A slow axle that swings a sunshade runs in two removable bearings, 64 mm apart, on top of a 6 m pole. Please design that bearing; one rig a year takes two.

Take the middle of the bore as datum, with the axle along y.
- The axle is a cross of anodised aluminium, 4.7 mm over its ribs. It turns at up to 55° a second, dry.
- A 7.4 mm bush turns with it on one side or both, its face 4.1 mm from the datum.
- The bearing presses by hand into the open underside of a plate one stud wide. That underside lies at z = 4.0 and grips 4.86 mm studs, up to 1.7 mm high, at x = ±4.

The gear midway between the bearings pushes with 31 N sideways, 12 N outward and 14 N along the axle at a motor stall, and with about a tenth of that in normal use. At a stall the blocked arm adds up to 8 N at one bearing. The bearing must come off again without tools.

Half of the gear's push reaches each bearing: √(31² + 12²) / 2 = 17 N at a stall. A blocked arm adds up to 8 N. On one rib, 1.86 mm wide, and the 6.2 mm of bore between the recesses, 25 N is 2.2 MPa, so plain PA12 can run dry at this speed.

The block is laser-sintered on its side and the bore is reamed to 5.0 mm, which leaves 0.3 mm of play. It is 7.8 mm thick, so each bush keeps 0.2 mm. The 14 N of thrust goes from a bush into the flat upper half of the face outside the recess, about 6 mm², at 2.3 MPa.

Its back is rounded to a radius of 3.9 mm along its length, across the axle, and its flat top lies at 4.0 mm with two hollow studs. They are the only fastening, so the axle lifts out by hand. The price is that a stall may pull the block off; it is then pressed back. Up on the pole, that can drop axle and arm on whoever stands below, and the studs alone don't prevent it. The plate itself hangs on two such studs, so a tie to the plate alone is not enough. Before the pole goes up, 1 mm cord must be wound round block and plate at the bearing on the arm's side, one turn on each side of the axle and clear of the bushes, and its ends tied short to the pinned strut beside it. Bushes pressed on the axle flank this block, so it holds axle and arm; the cord unties by hand. Each turn lies in a notch across the rounded back, 1.2 mm wide and 0.8 mm deep, 2.2 mm clear of the bushes. On a smooth back, the pull toward the strut could draw a turn off the block's end; the notch leaves a lip of 0.8 mm there to stop it.

Each end has a 5.4 mm boss with a 3.1 mm blind bore, which stops 1 mm short of the bearing.

The model, in FreeCAD:

```python
"""Bearing block."""

import FreeCAD as App
import Part
from FreeCAD import Vector

P = 8.0  # pitch of studs and holes
PLATE = 3.2
BRICK = 3 * PLATE
PLAY = 0.1  # off each side of an element
GRIP = 0.06  # studs, pins and ribs are this much larger than their seats; the printer's offset is set to it on a trial build
SOCKET = 4.8
STUD_D, STUD_H = SOCKET + GRIP, 1.7
STUD_BORE = 3.1
HOLE_D, HOLE_Z = 5.0, 5.6  # the hole leaves the 4.7 axle 0.3 of play
HOLE_TOP = BRICK - HOLE_Z
CBORE_D, CBORE_H = 6.2, 0.8
THICK = P - 2 * PLAY
PIN_BORE = 3.1
CORD_X, CORD_W, CORD_H = 6.5, 1.2, 0.8  # notches for the 1 mm cord that ties block and plate to the strut
X, Y = Vector(1, 0, 0), Vector(0, 1, 0)


def grid(cols, rows, x=0.0, y=0.0):
    """Places on the stud pitch, centred on x, y."""
    return [(x + P * (i - (cols - 1) / 2), y + P * (j - (rows - 1) / 2)) for i in range(cols) for j in range(rows)]


def hole_core(length):
    """The room of a pin hole with a counterbore at each end, along y about its middle."""
    core = Part.makeCylinder(HOLE_D / 2, length + 2 * CBORE_H, Vector(0, -length / 2 - CBORE_H, 0), Y)
    cbores = [
        Part.makeCylinder(CBORE_D / 2, 2 * CBORE_H, Vector(0, y - CBORE_H, 0), Y)
        for y in (-length / 2, length / 2)
    ]
    return core.multiFuse(cbores)


def stud(hollow=False):
    part = Part.makeCylinder(STUD_D / 2, STUD_H)
    part = part.makeChamfer(0.15, [e for e in part.Edges if e.CenterOfMass.z > STUD_H - 0.01])
    if hollow:
        part = part.cut(Part.makeCylinder(STUD_BORE / 2, STUD_H))
    return part


def make_bearing_block():
    """Two studs on a round-backed block; the origin is the middle of its hole, which lies along y."""
    x, r = -P + PLAY, THICK / 2
    back = Part.Arc(Vector(x, -r, 0), Vector(x, 0, -r), Vector(x, r, 0)).toShape()
    sides = Part.makePolygon([Vector(x, r, 0), Vector(x, r, HOLE_TOP), Vector(x, -r, HOLE_TOP), Vector(x, -r, 0)])
    profile = Part.Face(Part.Wire([back] + sides.Edges))
    part = profile.extrude(Vector(2 * P - 2 * PLAY, 0, 0))

    bush = Part.makeCylinder(SOCKET / 2 + 0.3, 2 * P + 0.8, Vector(-P - 0.4, 0, 0), X)
    part = part.fuse(bush).removeSplitter()

    for side in (-1, 1):
        part = part.cut(Part.makeCylinder(PIN_BORE / 2, 9.0, Vector(side * P - 4.5, 0, 0), X))
        # they keep the cord's turns on the back, clear of the bushes
        corner = Vector(side * CORD_X - CORD_W / 2, -P / 2, -THICK / 2 - CORD_H)
        part = part.cut(Part.makeBox(CORD_W, P, 2 * CORD_H, corner))

    studs = [stud(True).translated(Vector(sx, sy, HOLE_TOP)) for sx, sy in grid(2, 1)]
    part = part.multiFuse(studs).removeSplitter()
    return part.cut(hole_core(THICK)).removeSplitter()


result = make_bearing_block()
Part.show(result)
```
